Disinfectant can run down an upright UV-C lamp and into its socket. Stop it there, with a part that stays on the lamp when the lamp is changed.

Heights are from the top of the foot, a disc that turns round the standing lamp without end.

- Lamp base: ceramic, 18 mm across, from 0 up to 48.
- Socket: 24 mm across, its top at 0, standing still.
- Foot: 26 mm bore, with a weir round it that is 30 mm outside and 3 high. Beyond the weir it is flat but for three sunk screws.
- A mirror that turns with the foot comes within 25 mm of the axis.

The part must touch nothing that turns, and it must send the liquid outside the weir. It sits in UV-C and in the lamp's warmth. The lamp is lifted straight up by 12 mm to free it. 600 a year.

The boot has to seal on the lamp and hang over a turning weir, so it is one soft ring with a skirt. Silicone stands the warmth and the UV-C, and it stretches on without a clip. It is compression moulded in a two-part mould, which parts at the skirt's edge.

The neck's bore is 17 on an 18 mm base, a stretch of 6%, and the boot is 14 high, with a wall that grows from 1.5 mm at the skirt and at the neck's top to about 2.8 mm where the two meet. Its lower end rests on the socket, which sets its height.

The skirt passes over the weir with 1 mm free above it, 1 mm outside it and 1 mm over the foot. It overlaps the weir's height by 2 mm, so drops fall on the foot beyond the weir. At 35.4 mm across it stays well inside the mirror.

Nothing fastens it below, so it rises with the lamp.

CAD program (build123d, mm):

```python
"""Lamp boot."""

from build123d import *

FOOT_BORE, WEIR_D, WEIR_H = 26, 30, 3
BOOT_H, BOOT_GRIP, BOOT_WALL, BOOT_GAP = 14, 0.5, 1.5, 1
LAMP_BASE_D = 18


def outline(points):
    """A face through (x, y) corners; a third number chamfers the corner, or rounds it if it is negative."""
    with BuildSketch(mode=Mode.PRIVATE) as sketch:
        Polygon(*[p[:2] for p in points], align=None)
        for x, y, size in (p for p in points if len(p) == 3):
            corner = sketch.vertices().sort_by_distance((x, y, 0))[0]
            chamfer(corner, size) if size > 0 else fillet(corner, -size)
    face = sketch.sketch.face()
    return face if face.normal_at().Z > 0 else -face


def turned(*points):
    """The body of revolution about z through (radius, z) corners."""
    return Solid.revolve(Plane.XZ * outline(points), 360, Axis.Z)


bore, seat, skirt, roof = LAMP_BASE_D / 2 - BOOT_GRIP, FOOT_BORE / 2 - BOOT_GAP, WEIR_D / 2 + BOOT_GAP, WEIR_H + BOOT_GAP
with BuildPart() as boot:  # stretched by 6%, it grips the lamp's base and seats on the socket; the foot turns under it without touching
    add(turned((bore, 0), (seat - 1.5, 0), (seat - 1, roof, -0.5), (skirt, roof, -0.5), (skirt + 0.2, BOOT_GAP), (skirt + BOOT_WALL + 0.2, BOOT_GAP),
               (skirt + BOOT_WALL, roof + BOOT_WALL, -1.5), (bore + BOOT_WALL + 0.5, BOOT_H / 2, -1.5), (bore + BOOT_WALL, BOOT_H, -1), (bore, BOOT_H)))

result = boot.part
```
